A breaker's open/closed shutter is turned by the shaft of a rotary switch, and a short extension has to carry it from there to the panel in front. Measured forward from the switch's face, its 10 mm shaft reaches 27.5 mm and has a 3 mm cross hole at 20 mm; the shutter's steel hub, 19.05 mm in bore, is welded on between 45 and 53 mm, with the shutter's sheet lying on its front to 54.2 mm, and a plastic bush of 12 mm bore runs from 55 to 64 mm. It swings 48° at each of 10,000 operations under a light load, inside a heated cabinet, and 300 are needed a year.

I turn it from 19.05 mm bar of S235, which fits the hub's bore as it comes and welds well. Zinc plating is enough inside the cabinet.

The rear end has a 10 mm socket, 26 mm deep. It starts 3 mm off the switch, so nothing rubs there, and takes 24.5 mm of the switch's shaft. A 3 mm hole at 17 mm from the end lines up with the one in the switch's shaft for a pin, which drives without play and can be knocked out. The wall round the socket is 4.5 mm.

The full diameter runs on for 51.5 mm, past the hub and the shutter's sheet. It ends 0.5 mm short of the bush, so the shaft can't jam lengthwise. The journal in front is 11.95 mm, with 0.05 mm of play in the bush, and 11.5 mm long.

The model, in build123d:

```python
"""Flag shaft. z = 0 is its rear end, 3 mm in front of the switch's face; z points forward, to the panel."""

from math import atan2, cos, degrees, dist, radians, sin
from build123d import *

FASCIA_Y = -725
FLAG_PIN_AT = 17
FLAG_SHAFT = 19.05
FLAG_SOCKET = (10, 26)
SOCKET_OFF = 3
FLAG_JOURNAL = 12
FLAG_BUSH_L = 8
BOARD_Y = -500
AUXILIARY_L = 162
FLAG_START = BOARD_Y - AUXILIARY_L - SOCKET_OFF
FLAG_NECK = FLAG_START - FASCIA_Y - FLAG_BUSH_L - 0.5
FLAG_JOURNAL_L = 11.5
UP = (Align.CENTER, Align.CENTER, Align.MIN)
CUT = Mode.SUBTRACT


def polar(radius, angle, centre=(0, 0)):
    return centre[0] + radius * cos(radians(angle)), centre[1] + radius * sin(radians(angle))


def heading(a, b):
    return degrees(atan2(b[1] - a[1], b[0] - a[0]))


def toward(a, b, length):
    return polar(length, heading(a, b), a)


def outline(*corners, on=Plane.XY):
    """A polygon; a third number rounds that corner, or chamfers it if negative."""
    points = []
    for k, c in enumerate(corners):
        cut = len(c) > 2 and c[2] < 0
        points += [toward(c, corners[n % len(corners)], -c[2]) for n in (k - 1, k + 1)] if cut else [c[:2]]
    if sum(a[0] * b[1] - b[0] * a[1] for a, b in zip(points, points[1:] + points[:1])) < 0:
        points.reverse()
    with BuildSketch() as sketch:
        Polygon(*points, align=None)
        for radius in sorted({c[2] for c in corners if len(c) > 2 and c[2] > 0}):
            spots = [c[:2] for c in corners if c[2:] == (radius,)]
            fillet([v for v in sketch.vertices() if any(dist((v.X, v.Y), s) < 1e-4 for s in spots)], radius)
    return on * sketch.sketch


def section(*corners):
    """Half of a round piece, as radius and height."""
    return outline(*corners, on=Plane.XZ)


def rounds(d, z0, z1, places=((0, 0),), on=Plane.XY, mode=Mode.ADD):
    """Round bosses between two heights over a plane."""
    with Locations(*[on.location * Pos(x, y, min(z0, z1)) for x, y in places]):
        Cylinder(d / 2, abs(z1 - z0), align=UP, mode=mode)


def holes(d, z0, z1, places=((0, 0),), on=Plane.XY):
    rounds(d, z0, z1, places, on, CUT)


shoulder = FLAG_NECK

body, journal, end = FLAG_SHAFT / 2, FLAG_JOURNAL / 2 - 0.025, shoulder + FLAG_JOURNAL_L
with BuildPart() as part:
    revolve(section((0, 0), (body, 0), (body, shoulder, -0.5), (journal, shoulder), (journal, end, -1), (0, end)), Axis.Z)
    holes(FLAG_SOCKET[0], 0, FLAG_SOCKET[1])
    holes(3, -FLAG_SHAFT, FLAG_SHAFT, [(0, FLAG_PIN_AT)], Plane.YZ)

result = part.part
```
